- Job: carry the power receptacle above a servo motor's frame, and enclose its leads and earth screw.
- Datum: the receptacle's axis on the frame's flat top; x runs to the motor's rear.
- Frame: flat 49.4 wide between two grooves, from x = -33 to the frame's end at x = 24. Lead window 23 x 25 at x = 7. M3 threads at x, y = ±15.875.
- Earth screw at x = -24.5, y = -15: head 8 across, top 4.8 high.
- Receptacle: flange 41 square, seated 27.7 high, with 3.2 holes above the M3 threads. Its tail is 31.5 across; tail and solder cups reach 12 below the seat.
- Four leads of 2.1 need room to coil at 6.5 radius.
- Rubber gaskets, 1.5 high when free, seal both ends at 20 % squeeze.
- IP67 against coolant. The box must be earthed through its seats.
- 10,000 a year.

The box is a hollow shell with a different outline at each end, needed 10,000 times a year, so it is die-cast in A380 and milled only on its two ends.

The foot is 56.2 x 50. It reaches 32.5 forward because the earth screw's head ends at x = -28.5 and the wall is 3.4 thick. The rear ends at 23.7, just inside the frame's end. Above a knee at 12 the shell slopes in to about 43 square, enough to carry the 41 flange.

Each end has a recess 1.2 deep for its gasket. The metal around it meets the neighbour, so the 1.5 rubber is squeezed by 20 % however hard the screws are tightened, and the bare rims earth the box.

Four bosses let the receptacle's screws run through into the frame, so the box needs no screws of its own. The mouth is 32.2, which clears the tail by 0.35 all round. Below the knee the outer walls have 1.5° of draft, and the bosses have 1°.

The part in build123d (millimetres):

```python
"""Connector box."""

import math
from build123d import *

STOCK = 0.6  # on machined faces of castings
DRAFT = 1.5
GASKET_FITTED = 1.2
CLEAR_M3 = 3.4
FRAME_HALF = 64.5
BOX_SEAT_DEPTH = 0.2
POWER_TOP = 114
POWER_FLANGE_T = 3
POWER_HOLES = 31.75
POWER_BARREL_H = 19
BOX_FRONT, BOX_REAR, BOX_W, BOX_KNEE, BOX_TOP, BOX_CORNER = -32.5, 23.7, 50, 12, 43, 3.5
KNEE_BLEND = 2  # how far it runs up and down from the knee
BOX_L, BOX_MIDDLE = BOX_REAR - BOX_FRONT, (BOX_FRONT + BOX_REAR) / 2
BOX_FOOT = FRAME_HALF - BOX_SEAT_DEPTH
POWER_SEAT = POWER_TOP - POWER_BARREL_H - POWER_FLANGE_T
BOX_H = POWER_SEAT - BOX_FOOT
BOX_WALL, BOX_BOSS_D, BOX_MOUTH_D = 3.4, 7.6, 32.2
BOX_RIM = 1
TOP_RECESS = 39.2
TOP_RECESS_CORNER = 3.7
LINER_T = 0.25
SEPARATOR_FROM = 30
SEPARATOR_W = 22
BASE = (Align.CENTER, Align.CENTER, Align.MIN)


def slope(height, angle=DRAFT):
    return height * math.tan(math.radians(angle))


def square(pitch, x=0, y=0):
    return [(x + i * pitch / 2, y + j * pitch / 2) for i, j in ((1, 1), (-1, 1), (-1, -1), (1, -1))]


def box_shell(inset, low, high):
    """Upright to the knee, then blended into a slope that leads in to the receptacle's square."""
    def upright(z):
        return z, BOX_MIDDLE, BOX_L - 2 * (slope(z) + inset), BOX_W - 2 * (slope(z) + inset)

    def mix(one, other, share):
        return [a + share * (b - a) for a, b in zip(one, other)]

    knee, top = upright(BOX_KNEE - inset / 3), (high, 0, BOX_TOP - 1.6 * inset, BOX_TOP - 1.6 * inset)
    under, over = upright(knee[0] - KNEE_BLEND), mix(knee, top, KNEE_BLEND / (high - knee[0]))
    with BuildPart() as shell:
        for sections in ((upright(low), under), (under, mix(knee, mix(under, over, 0.5), 0.5), over), (over, top)):
            for z, middle, length, width in sections:
                with BuildSketch(Plane.XY.offset(z)), Locations((middle, 0)):
                    RectangleRounded(length, width, BOX_CORNER - inset / 2)
            loft()
    return shell.part


def box_bosses(d):
    with BuildSketch() as bosses:
        for x, y in square(POWER_HOLES):
            with Locations((x, y + math.copysign(d, y))):
                SlotCenterToCenter(2 * d, d, rotation=90)
            if x > 0:
                with Locations((x + d / 2, y + math.copysign(d / 2, y))):
                    RectangleRounded(2 * d, 2 * d, d / 2)
    return bosses.sketch


def connector_box_casting():
    with BuildPart() as room:
        add(box_shell(BOX_WALL, -STOCK, BOX_H - BOX_WALL))
        extrude(Plane.XY.offset(BOX_H) * box_bosses(BOX_BOSS_D + 2 * slope(BOX_H, 1)), amount=-BOX_H - STOCK, taper=1, mode=Mode.SUBTRACT)
    with BuildPart() as casting:
        add(box_shell(0, -STOCK, BOX_H + STOCK))
        add(room.part, mode=Mode.SUBTRACT)
        with Locations((0, 0, BOX_H - BOX_WALL)):
            Cone(BOX_MOUTH_D / 2 + 0.15, BOX_MOUTH_D / 2, BOX_WALL + STOCK, align=BASE, mode=Mode.SUBTRACT)
        with Locations((0, 0, -STOCK)), Locations(*square(POWER_HOLES)):  # the receptacle's screws run through into the frame
            Cone(CLEAR_M3 / 2 + 0.7, CLEAR_M3 / 2 + 0.1, BOX_H + 2 * STOCK, align=BASE, mode=Mode.SUBTRACT)
    return casting.part


def box_recess(inset=0.0):
    with BuildSketch() as recess:
        with Locations((BOX_MIDDLE, 0)):
            RectangleRounded(BOX_L - 2 * (BOX_RIM + inset), BOX_W - 2 * (BOX_RIM + inset), BOX_CORNER - BOX_RIM - inset)
    return recess.sketch


upright = Pos(SEPARATOR_FROM + SEPARATOR_W / 2, LINER_T / 2) * Rot(90, 0, 0)

with BuildPart() as box:
    add(connector_box_casting())
    split(bisect_by=Plane.XY)
    split(bisect_by=Plane.XY.offset(BOX_H), keep=Keep.BOTTOM)
    # both gaskets lie in recesses: bare metal meets bare metal, which sets their squeeze and earths the box
    extrude(box_recess(), amount=GASKET_FITTED, dir=(0, 0, 1), mode=Mode.SUBTRACT)
    with BuildSketch(Plane.XY.offset(BOX_H)):
        RectangleRounded(TOP_RECESS, TOP_RECESS, TOP_RECESS_CORNER)
    extrude(amount=-GASKET_FITTED, mode=Mode.SUBTRACT)

result = box.part
```
